This lid closes the top of an electrics box on an outdoor robot, between two other covers. It comes off for service. 300 a year.

Take x = 0 at the outer face of the box's inner wall, positive toward the robot's outside; y = 0 at the centre of the front seam; z = 0 at the top of the squeezed foam it rests on.

- Seams at y = 0 and 210, each 1.5 mm wide. Foam lies under both and along the inner wall.
- Inner wall: M6 nuts at y = 50 and 160, z = -17.
- Side panel: its top flange lies at z = 0, with M6 nuts at x = 227.5, y = 40 and 170. Its outer face is at x = 247.6.
- Two spare M6 fixing points for later kit, at (72.5, 37) and (194.5, 183), closed against rain until used.

Rain must not run in at the side panel's joint.

A lid that is lifted off by hand should be light, so it is 5052 aluminium, laser-cut and folded. At 3 mm it stays flat on the foam between its few screws and takes clinch nuts for the spare points. Plain screws close those.

The length is 208.5 mm, which leaves the 1.5 mm seams. On the inner side a lip folds 28 mm down over the wall, far enough to take the two screws at 17 mm. On the outer side the sheet passes the panel with 0.5 mm to spare and turns down 12 mm, so that water drips off outside the joint instead of reaching the flange. All six openings for screws and nuts are round and cut before folding.

The part in FreeCAD (millimetres):

```python
"""Left middle lid. The right one carries the mast.

The brief's zero point lies at (-122.5, 1035, 180) here; the axes point the same way.
"""

import FreeCAD as App
import Part
from FreeCAD import Vector

LEFT, RIGHT = 1, -1
CLEAR = {3: 3.2, 4: 4.5, 5: 5.5, 6: 6.6, 8: 9, 10: 11}  # clearance holes
CLINCH = {4: (7.9, 2, 5.4), 5: (8.7, 2, 6.4), 6: (11, 4, 8.7)}  # self-clinching nuts: body, height, hole
COVER = 2
BRACKET = 3
CHANNEL = 4
POD = 122.5  # the outer face of the box's inner wall is at x = -POD
BOX_H, SEAMS, SEAM_GAP = 182, (1035, 1245), 1.5
ROOF = BOX_H - COVER
LID_T, PANEL_T = {LEFT: BRACKET, RIGHT: CHANNEL}, {LEFT: COVER, RIGHT: BRACKET}  # thicker under the mast
COVER_U = POD + 0.6  # the side panel's inner face
LIP = 30
LIP_SCREW_H = 163
LIP_Y = {LEFT: (640, 960, 1085, 1195, 1285, 1480), RIGHT: (370, 960, 1085, 1195, 1285, 1480)}
TOP_SCREW_U, TOP_SCREW_Y = 105, (1075, 1205)
BLANKS = ((-50, 1072), (72, 1218))  # screws close two spare fixing points in the left lid
MAST_HOLE = 18
MAST_U = 50
MAST_Y = 1140
FOOT_BOLTS = (104, 104)
FOOT_AT = (20, -8)
DUCT_AT = (-14, -32)


def corners(size):
    return [(i * size[0] / 2, j * size[1] / 2) for i in (-1, 1) for j in (-1, 1)]


def folded(points, t, y0, y1):
    """Folded sheet from y0 to y1: the x-z points follow one face, the metal lies to their left, the inner radius is t."""
    near = [Vector(x, y0, z) for x, z in points]
    ways = [(b - a).normalize() for a, b in zip(near, near[1:])]
    normals = [Vector(-w.z, 0, w.x) for w in (ways[0], *ways, ways[-1])]
    far = [p + (m + n) * (t / (1 + m.dot(n))) for p, m, n in zip(near, normals, normals[1:])]
    length = Vector(0, y1 - y0, 0)
    sheet = Part.Face(Part.makePolygon([*near, *far[::-1], near[0]])).extrude(length)
    for k in range(1, len(near) - 1):
        inner, outer = (far[k], near[k]) if normals[k].dot(ways[k]) > 0 else (near[k], far[k])
        for corner, radius in ((inner, t), (outer, 2 * t)):
            middle = corner + length * 0.5
            bend = [e for e in sheet.Edges if e.CenterOfMass.distanceToPoint(middle) < 1e-4]
            sheet = sheet.makeFillet(radius, bend)
    return sheet


def drills(spots, way, d, depth):
    """Round holes through what lies within depth of the spots, along way."""
    return [Part.makeCylinder(d / 2, 2 * depth, spot - way * depth, way) for spot in spots]


def handed(part, side):
    return part if side == LEFT else part.mirror(Vector(0, 0, 0), Vector(1, 0, 0))


def between(ys, y0, y1):
    return [y for y in ys if y0 < y < y1]


MIDDLE = (SEAMS[0] + SEAM_GAP / 2, SEAMS[1] - SEAM_GAP / 2)
side = LEFT

X, Z = Vector(1, 0, 0), Vector(0, 0, 1)
t, edge = LID_T[side], COVER_U + PANEL_T[side] + 0.5
lid = folded([(-POD, BOX_H - LIP), (-POD, ROOF), (edge, ROOF), (edge, ROOF - 4 * t)], t, *MIDDLE)

holes = drills([Vector(-POD, y, LIP_SCREW_H) for y in between(LIP_Y[side], *MIDDLE)], X, CLEAR[6], 4)
holes += drills([Vector(TOP_SCREW_U, y, ROOF) for y in TOP_SCREW_Y], Z, CLEAR[6], 4)
if side == RIGHT:
    holes += drills([Vector(MAST_U - FOOT_AT[0] + u, MAST_Y + FOOT_AT[1] + y, ROOF) for u, y in corners(FOOT_BOLTS)], Z, CLEAR[8], 4)
    holes += drills([Vector(MAST_U - DUCT_AT[0], MAST_Y + DUCT_AT[1], ROOF)], Z, MAST_HOLE, 4)
else:
    holes += drills([Vector(x, y, ROOF) for x, y in BLANKS], Z, CLINCH[6][2], 4)
lid = lid.cut(holes)

result = handed(lid, side)
Part.show(result)
```
